This plate roofs a vacuum pump's first chamber and holds its valves. Datum: centre of its underside, x toward the inlet, z up.

Below, a diaphragm clamped outside radius 44 has a flat crown of radius 29 that rises 3.5 mm above the datum. Space left there costs vacuum, but rocking needs 0.2 mm.

The plate above, a hexagon 104 mm across flats, has its inlet hole at (17, -13) and its outlet valve room at (-17, 13). At each lies a rubber disc, 18.5 x 1.2, with a 10 mm flap, inside an O-ring 23 x 2. The inlet flap opens 11° downward. Six M5 screws pass on radius 50.5, two on the y axis; another comes down the centre. A 4 x 10 pin stands at (22, 22).

On the side face 30° from -y toward +x, a valve feeds air into the chamber, 7 mm right of middle and 7 up, between M3 screws 14 apart and 6 up. Water, ethanol and acetone vapour; 3,000 a year.

PTFE bears the vapour. It cannot be injection moulded, so the plate is milled from sintered stock, 13 mm thick.

The underside is hollowed by 3.9 mm, which leaves 0.4 mm over the crown at the top of its stroke. The hollow is flat to radius 30.5 and then curves down to the rim.

Recesses 0.9 mm deep squeeze the valve discs by 25%, and grooves 1.5 mm deep do the same to the O-rings. The inlet flap's tip drops 10 x sin 11° = 1.9 mm into a pocket of 2.2 mm, and gas goes on through two 4.5 mm holes. The outlet is one 6.5 mm hole.

The air passage, 2.5 mm wide, runs 21 mm in and turns down into the chamber.

Vacuum can pull the middle down with 0.1 x π x 44² = 608 N. A pilot hole of 8.5 x 7.5 mm therefore takes a threaded insert for the centre screw, with 1.6 mm of plate left below it.

CAD program (OpenSCAD, mm):

```openscad
// Front intermediate plate.

$fn = 96;
eps = 0.01;

throw = 3.5;
head_af = 104;
head_r = 6;
bolt_r = 50.5;
bolt_hole = 5.5;
inter_t = 13;
roll_r = 4;
centre_pilot = [8.5, 7.5];
vent_pilot = [5, 11.5];
guide_pin_d = 4;
guide_pin_len = 10;
guide_pin_at = 22;  // the plates of a head go together one way only
chamber_r = 43.5;
top_gap = 0.4;
roof_h = throw + top_gap;
roof_r = chamber_r + 0.5;
roof_flat = 30.5;  // vacuum bulges the first stage's web at the top of its stroke
valve_x = 17;
valve_y = 13;
recess_d = 19;
recess_h = 0.9;  // the disc's rim is squeezed 25 %
pocket_size = [15, 11.5];
pocket_h = 2.2;
gas_d = 6.5;
side_hole_d = 4.5;
side_hole_x = 5;
seal_d = 25;  // O-ring 23 x 2
groove_w = 2.8;
groove_h = 1.5;
vent_angle = 30;
vent_x = 7;
vent_screw_x = 7;
vent_screw_z = 6;
vent_z = 7;
vent_d = 2.5;
vent_reach = 21;

suction = [valve_x, -valve_y];
delivery = [-valve_x, valve_y];

function crown_radius(span, rise) = (span * span / 4 + rise * rise) / (2 * rise);

module ring(bore, d, h) {
    linear_extrude(h)
        difference() {
            circle(d = d);
            circle(d = bore);
        }
}

// A blind hole along +z with the drill's point; threads are plain.
module drilled(d, depth, point = 118) {
    rotate_extrude()
        polygon([
            [0, -eps],
            [d / 2, -eps],
            [d / 2, depth],
            [0, depth + d / 2 / tan(point / 2)]
        ]);
}

module hexagon(af, r) {
    offset(r = r)
        offset(delta = -r)
            rotate(30)
                circle(r = af / 2 / cos(30), $fn = 6);
}

// Sunk into z = 0: the room that a flap opens into, and two holes in its floor.
module valve_pocket(depth) {
    translate([0, 0, -pocket_h])
        linear_extrude(pocket_h + eps)
            hull()
                for (s = [-1, 1])
                    translate([s * (pocket_size[0] - pocket_size[1]) / 2, 0])
                        circle(d = pocket_size[1]);
    for (s = [-1, 1])
        translate([s * side_hole_x, 0, -depth])
            cylinder(d = side_hole_d, h = depth);
}

// The roof follows the diaphragm at the top of its stroke: a flat, a hollow arc, and roll_r into the rim.
module roof() {
    span = roof_r - roof_flat;
    both = crown_radius(2 * span, roof_h);
    hollow = both - roll_r;
    slope = asin(span / both);
    steps = 24;
    rotate_extrude($fn = 288)
        polygon(concat(
            [[roof_r, -eps], [0, -eps], [0, roof_h]],
            [for (i = [0 : steps])
                let (a = slope * i / steps)
                [roof_flat + hollow * sin(a), roof_h - hollow * (1 - cos(a))]],
            [for (i = [1 : steps])
                let (a = slope * (1 - i / steps))
                [roof_r - roll_r * sin(a), roll_r * (1 - cos(a))]]
        ));
}

// Room air enters behind the suction valve.
module vent() {
    rotate(vent_angle)
        translate([vent_x, -head_af / 2, 0]) {
            translate([0, vent_reach, -eps])
                cylinder(d = vent_d, h = vent_z + eps);
            translate([0, 0, vent_z])
                rotate([-90, 0, 0])
                    drilled(vent_d, vent_reach + 1.5);
            for (s = [-1, 1])
                translate([s * vent_screw_x, 0, vent_screw_z])
                    rotate([-90, 0, 0])
                        drilled(vent_pilot[0], vent_pilot[1]);
        }
}

difference() {
    linear_extrude(inter_t)
        hexagon(head_af, head_r);

    roof();

    for (a = [0 : 60 : 300])
        translate([bolt_r * sin(a), bolt_r * cos(a), -eps])
            cylinder(d = bolt_hole, h = inter_t + 2 * eps);

    translate([delivery[0], delivery[1], -eps])
        cylinder(d = gas_d, h = inter_t + 2 * eps);

    translate([0, 0, inter_t]) {
        translate([0, 0, -centre_pilot[1]])
            cylinder(d = centre_pilot[0], h = centre_pilot[1] + eps);
        translate([guide_pin_at, guide_pin_at, 0])
            rotate([180, 0, 0])
                drilled(guide_pin_d - 0.1, guide_pin_len / 2);
        translate([suction[0], suction[1], -recess_h])
            valve_pocket(inter_t);
        for (p = [suction, delivery])
            translate(p) {
                translate([0, 0, -recess_h])
                    cylinder(d = recess_d, h = recess_h + eps);
                translate([0, 0, -groove_h])
                    ring(seal_d - groove_w, seal_d + groove_w, groove_h + eps);
            }
    }

    vent();
}
```
